Between a 100 W servo motor and the gear housing of a robot's roll axis, an adapter must centre one on the other and set the depth of the wave generator on the motor's shaft. With the motor's flange as zero, the motor offers a Ø50 pilot 3 mm high and four M4 screws on a Ø70 circle, and its Ø10.5 shaft collar ends at 14 mm, where the generator begins. The housing is Ø79 outside, its face stands at 8 mm with a Ø60 bore and matching M4 threads, grease lies inside it, and peak motor torque is 0.95 N m; 800 a year.

Concentricity is the whole task, so both pilots are turned on one piece of 6061. The load is slight: 0.95 / (4 × 0.035) = 7 N at each screw.

A flange 8 mm thick and Ø79, level with the housing, sets the generator's depth. Ahead of it a spigot of Ø59.99 enters the housing by 3 mm and ends 3 mm short of the generator. On the motor's side a Ø50 recess is 4 deep, so the 3 mm pilot never bottoms before the faces meet.

The rest is closed down to a Ø22 bore, which clears the shaft's collar by 5.75 all round and keeps most of the grease on the gears' side. Four Ø4.5 holes let the motor's own screws pass through to the housing. They leave 2.25 mm of metal to the outside.

The part in CadQuery (millimetres):

```python
"""Roll motor ring. z runs along the roll axis, from the motor toward the gears; the motor's flange lies at z = 81.5."""

import cadquery as cq

LEAD_IN = 0.5
FINE = 0.01
CLEAR = {3: 3.4, 4: 4.5, 5: 5.5, 6: 6.6, 8: 9, 10: 11}
MOTOR_CIRCLE, MOTOR_PILOT, MOTOR_SHOULDER = 70, 50, 14
WAVE_D = 60
WAVE_CUP = 21.4
WAVE_HUB = 11.1
ROLL_OUTPUT = 128

ROLL_SPLINE_X = ROLL_OUTPUT - WAVE_CUP
ROLL_MOTOR_X = ROLL_SPLINE_X - WAVE_HUB - MOTOR_SHOULDER
ROLL_HOUSING_X = ROLL_MOTOR_X + 8

# The end edges, the bore's edges and the flange's edges; the inner corners stay sharp
OUTER_CORNERS = (
    cq.selectors.StringSyntaxSelector("<Z or >Z")
    + cq.selectors.RadiusNthSelector(0)
    + cq.selectors.RadiusNthSelector(-1)
)

ring = (
    cq.Workplane("XY", origin=(0, 0, ROLL_MOTOR_X))
    .circle(79 / 2)
    .extrude(ROLL_HOUSING_X - ROLL_MOTOR_X)
    .faces(">Z").workplane()
    .circle((WAVE_D - FINE) / 2)
    .extrude(3)
    .faces("<Z").workplane()
    .cboreHole(22, MOTOR_PILOT, 4)
    .edges(OUTER_CORNERS)
    .chamfer(LEAD_IN)
)

# Screw holes
ring = (
    ring.faces("<Z").workplane(origin=(0, 0, ROLL_MOTOR_X))
    .polarArray(MOTOR_CIRCLE / 2, 45, 360, 4)
    .hole(CLEAR[4])
)

result = ring
```
